We need a door in the belly of a small quadcopter, through which the user changes the battery by hand. Origin: body centre, y to the tail, z up from the ground, all in mm.

The floor is 1 thick, from z 10 to 11. Its opening spans x ±22.8 and y −14 to 13.5, with a bay 7.8 wide going on to y 19.85 and a fingernail notch at its end. Bearings for 2.4 pins lie in the side walls, x 22.8 to 24.1, at y −11.35, z 12.25. Ribs above the door's side edges end at z 13.65 and can stop it. The cell's face is at z 13, with a 3 thick foam pad, 20 x 14, squeezed under it. A plug rests at z 11.05.

Over the bay there is room for x ±4.2 up to z 22. The door must open 100° and let go at about 3 N from a nail. 100,000 a year.

The door carries a squeezed foam pad and must open with a nail, so it needs a stiff plate and a soft latch in one piece. I mould it in ABS.

The plate is 1 mm thick and flush with the floor. Two side rails, 1.2 mm wide, stiffen it, carry the 2.4 mm pins and shut against the ribs at z 13.65. At the hinge edge the plate thickens to 1.35 mm, where it meets its stop when open.

A straight latch would be short and stiff. I bend it into an upside-down U, 1.5 mm thick and 7.2 mm wide, rising to z 21.5, so that both legs flex. Its barb takes 0.7 mm of the floor's edge. The 3 N is an estimate, to be tested.

The U is open below, so the mould's steel reaches into it and under the barb and pins, and no slide is needed.

CAD program (FreeCAD, mm):

```python
"""Battery lid.  It swings down on two pins, and its U-shaped latch clicks over the floor's edge."""

import math

import FreeCAD as App
import Part
from FreeCAD import Vector

DRAFT = 0.55
PLAY = 0.2                                  # between the lid and each side wall
BODY_H = 14.5
BELLY = 10
FLOOR_T = 1
FLOOR = BELLY + FLOOR_T
SEAM = 0.15
RIB = 1.2
BAY_X = 22.8
BAY_REAR = 13.5
LID_PIN_Y = -11.35
LID_PIN_D = 2.4
LID_PIN_L = 1.5
LID_HEEL = 1.3
LID_W, LID_END, LID_PIN_Z = 2 * (BAY_X - PLAY), BAY_REAR - SEAM, FLOOR + 0.05 + LID_PIN_D / 2
HEEL_L = 4
HEEL_T = 1.35
RAIL_TOP = LID_PIN_Z + LID_PIN_D / 2 + 0.2
LATCH_W = 7.2
LATCH_T = 1.5
LATCH_KNEE = 19.5
LATCH_BEND = 2
LATCH_BARB = 0.7
LATCH_NEAR, LATCH_FAR = BAY_REAR + 0.4, BAY_REAR + 6.2

Z = Vector(0, 0, 1)


def inset(height):
    """How far a drafted wall leans in over a height."""
    return height * math.tan(math.radians(DRAFT))


def drafted_block(x, y, width, length, height):
    """Block on the belly, centred on x and running forward from y, with drafted walls."""
    wires = []
    for z, d in ((BELLY, 0), (BELLY + height, inset(height))):
        x1, x2 = x - width / 2 + d, x + width / 2 - d
        y1, y2 = y + d, y + length - d
        wires.append(Part.makePolygon([Vector(x1, y1, z), Vector(x2, y1, z), Vector(x2, y2, z),
                                       Vector(x1, y2, z), Vector(x1, y1, z)]))
    return Part.makeLoft(wires, True, True)


def drafted_floor():
    """Floor plate with the tab that carries the latch; the draft rounds the tab's inner corners."""
    w, t, d = LID_W / 2, (LATCH_W - 0.4) / 2, inset(FLOOR_T)
    tab = LATCH_NEAR + LATCH_T / 2
    # The inner corners come twice: each one opens into an arc at the top
    bottom = [Vector(x, y, BELLY) for x, y in (
        (-w, heel), (w, heel), (w, LID_END), (t, LID_END), (t, LID_END),
        (t, tab), (-t, tab), (-t, LID_END), (-t, LID_END), (-w, LID_END))]
    top = [Vector(x, y, FLOOR) for x, y in (
        (-w + d, heel + d), (w - d, heel + d), (w - d, LID_END - d), (t, LID_END - d), (t - d, LID_END),
        (t - d, tab - d), (-t + d, tab - d), (-t + d, LID_END), (-t, LID_END - d), (-w + d, LID_END - d))]
    faces, lower, upper = [], [], []
    for i in range(len(bottom)):
        j = (i + 1) % len(bottom)
        b1, b2, t1, t2 = bottom[i], bottom[j], top[i], top[j]
        if b1 == b2:
            faces.append(Part.LineSegment(b1, t2).toShape().revolve(b1, Z, 90))
            upper.append(Part.Vertex(t2).revolve(b1, Z, 90))
        else:
            faces.append(Part.Face(Part.makePolygon([b1, b2, t2, t1, b1])))
            lower.append(Part.LineSegment(b1, b2).toShape())
            upper.append(Part.LineSegment(t1, t2).toShape())
    faces += [Part.Face(Part.Wire(lower)), Part.Face(Part.Wire(upper))]
    return Part.Solid(Part.Shell(faces))


heel, middle, barb = LID_PIN_Y - LID_HEEL, (LATCH_NEAR + LATCH_FAR) / 2, LATCH_FAR + SEAM + LATCH_BARB
outer, inner = LATCH_BEND, LATCH_BEND - LATCH_T

lid = drafted_floor()
# the heel is thicker where it meets its stop
parts = [drafted_block(0, heel, LID_W, HEEL_L, HEEL_T)]

# Side rails with the pins
for s in (1, -1):
    x = s * (LID_W - RIB) / 2
    parts.append(drafted_block(x, heel, RIB, LID_END - 0.5 - heel, RAIL_TOP - BELLY))
    parts.append(Part.makeCylinder(LID_PIN_D / 2, LID_PIN_L + RIB / 2,
                                   Vector(x, LID_PIN_Y, LID_PIN_Z), Vector(s, 0, 0)))


def at(y, z):
    return Vector(-LATCH_W, y, z)


def bend(radius):
    return Part.Arc(at(middle + radius, LATCH_KNEE), at(middle, LATCH_KNEE + radius),
                    at(middle - radius, LATCH_KNEE)).toShape()


far_leg = Part.makePolygon([
    at(middle + outer, LATCH_KNEE), at(LATCH_FAR, FLOOR + 2), at(barb, FLOOR + 0.55), at(barb, FLOOR + 0.05),
    at(LATCH_FAR, FLOOR + 0.05), at(LATCH_FAR, BELLY),
    at(LATCH_FAR - LATCH_T, BELLY), at(middle + inner, LATCH_KNEE)])
near_leg = Part.makePolygon([
    at(middle - inner, LATCH_KNEE), at(LATCH_NEAR + LATCH_T, BELLY),
    at(LATCH_NEAR, BELLY), at(middle - outer, LATCH_KNEE)])
profile = Part.Wire(far_leg.Edges + [bend(inner)] + near_leg.Edges + [bend(outer)])
latch = Part.Face(profile).extrude(Vector(2 * LATCH_W, 0, 0))
# The drafted block trims the latch to its width
reach = LATCH_FAR - LATCH_NEAR
latch = latch.common(drafted_block(0, middle - reach, LATCH_W, 2 * reach, BODY_H))
parts += latch.Solids

result = lid.multiFuse(parts).removeSplitter()
Part.show(result)
```
